A rod passes from the dry inside of an underwater gripper to its jaws in the sea, and pulls them shut. Take its dry end, with the jaws shut, as zero. An M6 bronze screw enters there by 12 mm and turns to move the rod 6 mm outward, where a shoulder at 11 mm, inside a 16 mm bore, must stop it. From 16 to 36 mm the rod runs in a plastic liner of 10.06 mm bore and has to keep out 30 bar. Beyond the liner the two jaws' levers leave a gap of 4.4 mm between them, from 46 mm outward; a 5 mm cross pin at 51 mm drives both. The screw may pull with 1.4 kN when it stalls, and the rod must not turn with it. 50 a year.

One end sits in seawater and the other carries a thread, so the rod is turned from 316 stainless, with two flats milled afterwards.

It is 9.95 mm in diameter. Two grooves, at 20 and 25.5 mm, hold O-rings of 1.5 mm cord; over the 6 mm stroke both stay inside the liner. A 13 mm collar, 5 mm long, meets the shoulder after exactly 6 mm.

The wet end is a blade 4 mm thick, which leaves 0.2 mm to each lever. The pin and levers keep it from turning with the screw. The blade starts at 42 mm, outside the liner, so its flats never reach the sealed bore.

The weakest sections are at the pin: 38.7 − 5 × 4 = 18.7 mm² in tension beside it, since the blade's edges stay round, and 2 × 2.5 × 4 = 20 mm² in shear beyond it, so the screw's 1.4 kN and the sea's 0.23 kN on the rod give 87 MPa and 82 MPa. The M6 thread is 14 mm deep, and its drilled hole ends more than 3 mm before the first groove. Fully open, 6 mm of screw is still engaged.

The model, in build123d:

```python
"""Push rod. z runs along it toward the jaws; its dry end, the brief's zero, is at z = 136."""

from functools import cache
from build123d import *

PITCH = {2: 0.4, 2.5: 0.45, 3: 0.5, 4: 0.7, 5: 0.8, 6: 1.0, 10: 1.5}  # ISO metric coarse
BOTH = (-1, 1)
ROD_D, ROD_BACK, ROD_COLLAR, ROD_SEAL_Z, ROD_BLADE = 10, 136, (13, 5), (156, 161.5), (178, 4)
STROKE = 6
PIVOT_Z = 190
CROSS_PIN_D = 5
ROD_THREAD = 14
PIN_Z = PIVOT_Z - STROKE / 2
BELOW, ABOVE = (Align.CENTER, Align.CENTER, Align.MAX), (Align.CENTER, Align.CENTER, Align.MIN)


def facing(origin, way):
    """A place whose z points along way."""
    return Plane(origin=origin, z_dir=way).location


@cache
def tapped(d, depth):
    """What a blind tapped hole takes away below z = 0: the thread, and the tap drill's run-on."""
    with BuildPart() as hole:
        Cylinder(d / 2, depth, align=BELOW)
        Cylinder((d - PITCH[d]) / 2, depth + 1.6 * PITCH[d], align=BELOW)
    return hole.part


def turned(*profile):
    """Revolves a half section of (radius, z) points about z, in the part that is being built."""
    with BuildSketch(Plane.XZ, mode=Mode.PRIVATE) as section:
        Polygon(*profile, align=None)
    revolve(section.sketch, Axis.Z)


r, collar, floor, end = ROD_D / 2 - 0.025, ROD_COLLAR[0] / 2, ROD_D / 2 - 1.2, PIN_Z + CROSS_PIN_D
grooves = [p for z in ROD_SEAL_Z for p in ((r, z - 1), (floor, z - 1), (floor, z + 1), (r, z + 1))]
with BuildPart() as rod:
    turned((0, ROD_BACK), (collar - 0.4, ROD_BACK), (collar, ROD_BACK + 0.4), (collar, ROD_BACK + ROD_COLLAR[1]), (r, ROD_BACK + ROD_COLLAR[1]), *grooves, (r, end - 1), (r - 1, end), (0, end))
    with Locations([(0, s * (ROD_BLADE[1] / 2 + 5), ROD_BLADE[0]) for s in BOTH]):
        Box(20, 10, 20, align=ABOVE, mode=Mode.SUBTRACT)
    with Locations(facing((0, 0, PIN_Z), (0, 1, 0))):
        Hole(CROSS_PIN_D / 2)
    with Locations(facing((0, 0, ROD_BACK), (0, 0, -1))):
        add(tapped(6, ROD_THREAD), mode=Mode.SUBTRACT)

result = rod.part
```
